A robot's left eye has to glow evenly from a lamp board behind it. It is glued into an egg-shaped opening in the face, 53 mm wide and 68 high, with 0.15 mm of room all round. The face is 2.5 mm thick there, and falls back by about 28 mm from the opening's inner edge to its outer one. A black oval pupil, 25 × 43 mm with a flat back and 7.8 mm thick, is glued on in front and should lie deeper than the face's surface. The lamp board is a 40 mm disc, centred 2 mm above the pupil's centre, with two 2.2 mm tapping screws 30 mm apart, one above the other. Its LEDs want 5 mm of air in front. It carries no load; 100 left eyes are made yearly.

The light has to spread before it reaches the guest, so the eye is a thick bowl, printed in tinted resin that diffuses it. Printing also follows the face's curve, with which the rim lies flush.

The bowl's floor is flat, for the pupil, and 11 mm thick. It lies about 19 mm below the face's surface at the pupil, which therefore stays some 11 mm deep. The sides slope from the floor, 6 mm inside the outline, to a rim of about 1.2 mm at its thinnest, on the upper part of the inner edge.

At the outer edge the face falls back behind the level of the floor. There the eye is solid, and still about 9 mm deep, enough to glue to the full edge of the opening.

Two posts behind, 5.5 mm thick and 5 long, hold the lamp board at its distance. Their pilot holes are 1.7 mm wide.

CAD program (CadQuery, mm):

```python
"""Left eye. A diffusing bowl, flush with the face at its rim.

Drawn in its place on the robot: x runs to the robot's left from its middle, y backward, and z up from the floor.
"""

import math
import cadquery as cq

HEAD_ROWS = [
    (1262, -45, 45, -33, 63, 15, 2, 0), (1272, -54, 54, -45, 72, 15, 2, 0), (1285, -65, 65, -57, 85, 16, 2, 0),
    (1300, -77, 77, -67, 98, 17, 2, 0), (1320, -89, 89, -75, 111, 19, 2.05, 0), (1345, -99, 99, -81, 121, 20, 2.1, 0),
    (1380, -106, 106, -85, 127, 20, 2.1, 0), (1410, -103, 103, -85, 124, 20, 2.1, 0), (1435, -93, 93, -77, 114, 20, 2.05, 0),
    (1458, -76, 76, -60, 98, 20, 2, 0), (1475, -57, 57, -40, 79, 20, 2, 0), (1487, -35, 35, -17, 56, 20, 2, 0),
    (1492, -18, 18, 1, 39, 20, 2, 0), (1493.5, -6, 6, 14, 26, 20, 2, 0)]
EYE = [(40, 1404), (26, 1395), (20, 1367), (24, 1343), (43, 1336), (64, 1341), (73, 1360), (62, 1390)]
PUPIL_AT = (43, 1365)
EYE_FLOOR = -57
EYE_BACK = -52
LAMP_HOLES = 30
LAMP_POST = 5
PILOT = {2.2: 1.7, 2.9: 2.3, 4.2: 3.3}


def smooth(keys, rows):
    """A curve through the rows that never overshoots them, as a function of the key."""
    rates = [[(v - u) / (k1 - k0) for u, v in zip(a, b)] for a, b, k0, k1 in zip(rows, rows[1:], keys, keys[1:])]
    inner = ([2 * p * q / (p + q) if p * q > 0 else 0 for p, q in zip(a, b)] for a, b in zip(rates, rates[1:]))
    slopes = [rates[0], *inner, rates[-1]]

    def at(key):
        k = min(max(sum(v <= key for v in keys) - 1, 0), len(keys) - 2)
        h = keys[k + 1] - keys[k]
        t = (key - keys[k]) / h
        return [(1 + 2 * t) * (1 - t) ** 2 * a + t * (1 - t) ** 2 * h * p + t * t * (3 - 2 * t) * b + t * t * (t - 1) * h * q
                for a, b, p, q in zip(rows[k], rows[k + 1], slopes[k], slopes[k + 1])]
    return at


class Skin:
    """A smooth upright body through rows (z, x0, x1, front y, back y, y of the widest line, fullness, lobe height)."""

    def __init__(self, rows, sections, around, seam=180):
        keys = [0]
        for a, b in zip(rows, rows[1:]):
            keys.append(keys[-1] + math.hypot(b[0] - a[0], max(abs(v - u) for u, v in zip(a[1:5], b[1:5]))))
        self.row, self.around, self.seam = smooth(keys, rows), around, seam
        self.stations = [keys[-1] * k / (sections - 1) for k in range(sections)]

    def outer(self, s, angle):
        """The point at s along the rows; the angle runs from the front toward +X."""
        z, x0, x1, front, back, mid, full, lobe = self.row(s)
        u, v = math.sin(math.radians(angle)), -math.cos(math.radians(angle))
        r = (abs(2 * u / (x1 - x0)) ** full + abs(v / ((front if v < 0 else back) - mid)) ** full) ** (-1 / full)
        r += lobe * (0.54 - 0.5 * math.cos(math.radians(3 * angle)) - 0.04 * math.cos(math.radians(6 * angle)))
        return cq.Vector((x0 + x1) / 2 + r * u, mid + r * v, z)

    def ring(self, s):
        """The closed curve all round at s."""
        points = [self.outer(s, self.seam + 360 * (k + 0.5) / self.around) for k in range(self.around)]
        edge = cq.Edge.makeSpline(points, periodic=True, parameters=list(range(self.around + 1)))
        return cq.Wire.assembleEdges([edge])

    def solid(self):
        return cq.Workplane(obj=cq.Solid.makeLoft([self.ring(s) for s in self.stations]))


HEAD = Skin(HEAD_ROWS, 20, 16)


def eye_outline(grow=0):
    """The (x, z) points of the eye's outline, moved out from the pupil by grow."""
    centre = cq.Vector(*PUPIL_AT)
    points = [cq.Vector(*p) + (cq.Vector(*p) - centre).normalized() * grow for p in EYE]
    return [(p.x, p.y) for p in points]


def lamp_rods(y, d, length):
    """Two rods at the lamp board's holes, running forward from y."""
    return (
        cq.Workplane("XZ", origin=(PUPIL_AT[0], y, PUPIL_AT[1] + 2))
        .pushPoints([(0, -LAMP_HOLES / 2), (0, LAMP_HOLES / 2)])
        .circle(d / 2)
        .extrude(length)
    )


eye_back = EYE_BACK + 6

bowl = (
    cq.Workplane("XZ", origin=(0, EYE_FLOOR, 0))
    .spline(eye_outline(-6), periodic=True, makeWire=True)
    .workplane(offset=88 + EYE_FLOOR)
    .spline(eye_outline(-0.5), periodic=True, makeWire=True)
    .loft()
)

eye = (
    cq.Workplane("XZ", origin=(0, eye_back, 0))
    .spline(eye_outline(), periodic=True, makeWire=True)
    .extrude(120 + eye_back)
    .intersect(HEAD.solid())
    .cut(bowl)
)

# the two posts that carry a lamp board
eye = (
    eye.union(lamp_rods(eye_back + LAMP_POST, 5.5, LAMP_POST))
    .cut(lamp_rods(eye_back + LAMP_POST, PILOT[2.2], LAMP_POST + 1))
)

result = eye
```
